A mains controller on a workbench needs its top and both long sides closed, so that no one can touch live parts and the case can be earthed. Measured from the chassis' underside and from a datum 1 mm ahead of its front wall, the end walls' outer faces lie at 1 and 169 mm; the chassis is 99.7 mm wide and 51.6 mm high. Tapping screws of 2.9 mm enter it from both sides at 17 and 153 mm, 5.5 mm up. An M4 earth stud is pressed into one side at 140 mm, 28 mm up. With 5 mm feet below and 2.4 mm screw heads on both sides, the controller must stay within 120 mm of width and 65 mm of height. We build 4,000 a year for dry indoor use.

Top and sides in one piece leave no seam over the live parts, so I fold a U from a single sheet of 1 mm DC01 steel. It is laser-cut and bent twice on a brake, which needs no dedicated tool, then powder-coated with the earth point masked.

The U is 170 mm long and overhangs the end walls by 1 mm at each end, which hides their edges. Inside it is 100 mm wide, 0.15 mm clear of the chassis on each side, so it slides on and the screws pull it flat. At 54 mm high, it leaves 1.4 mm over the end walls, and its sides reach down to the chassis' underside. With screw heads and feet it takes 106.8 x 59 mm.

The bends set that height. In a U 53 mm high, the end walls' square upper corners run 0.04 mm into the 1 mm radius inside the bends, so the cover stops 0.07 mm short of its seat, and paint or a wider bend adds to that. At 54 mm, the bends start 0.4 mm above the corners.

The four screw holes are 3.4 mm, clear of the 2.9 mm thread, so the screws bite only in the chassis. A 4 mm hole takes the earth stud.

The part in OpenSCAD (millimetres):

```openscad
/* Cover. */

$fn = 96;

BOX_L = 170;
BOX_W = 102;
BOX_H = 54;  // the bends start above the end walls' corners
SHEET = 1;
BEND_R = 1;
COVER_SCREWS = [17, 153];
COVER_SCREW_Z = 5.5;
CLEAR_HOLE = 3.4;
COVER_STUD = [140, 28];
STUD_D = 4;
EPS = 0.01;

// Cross-section with its two top corners rounded
module section(w, h, r) {
    hull() {
        translate([-w / 2, 0])
            square([w, h - r]);
        for (side = [-1, 1])
            translate([side * (w / 2 - r), h - r])
                circle(r = r);
    }
}

module inside() {
    translate([0, -EPS])
        section(BOX_W - 2 * SHEET, BOX_H - SHEET + EPS, BEND_R);
}

module screw_holes() {
    for (x = COVER_SCREWS)
        translate([x, 0, COVER_SCREW_Z])
            rotate([90, 0, 0])
                cylinder(d = CLEAR_HOLE, h = BOX_W + 2 * EPS, center = true);
}

module stud_hole() {
    translate([COVER_STUD[0], BOX_W / 2 + EPS, COVER_STUD[1]])
        rotate([90, 0, 0])
            cylinder(d = STUD_D, h = SHEET + 2 * EPS);
}

difference() {
    rotate([90, 0, 90])
        linear_extrude(height = BOX_L)
            difference() {
                section(BOX_W, BOX_H, BEND_R + SHEET);
                inside();
            }
    screw_holes();
    stud_hole();
}
```
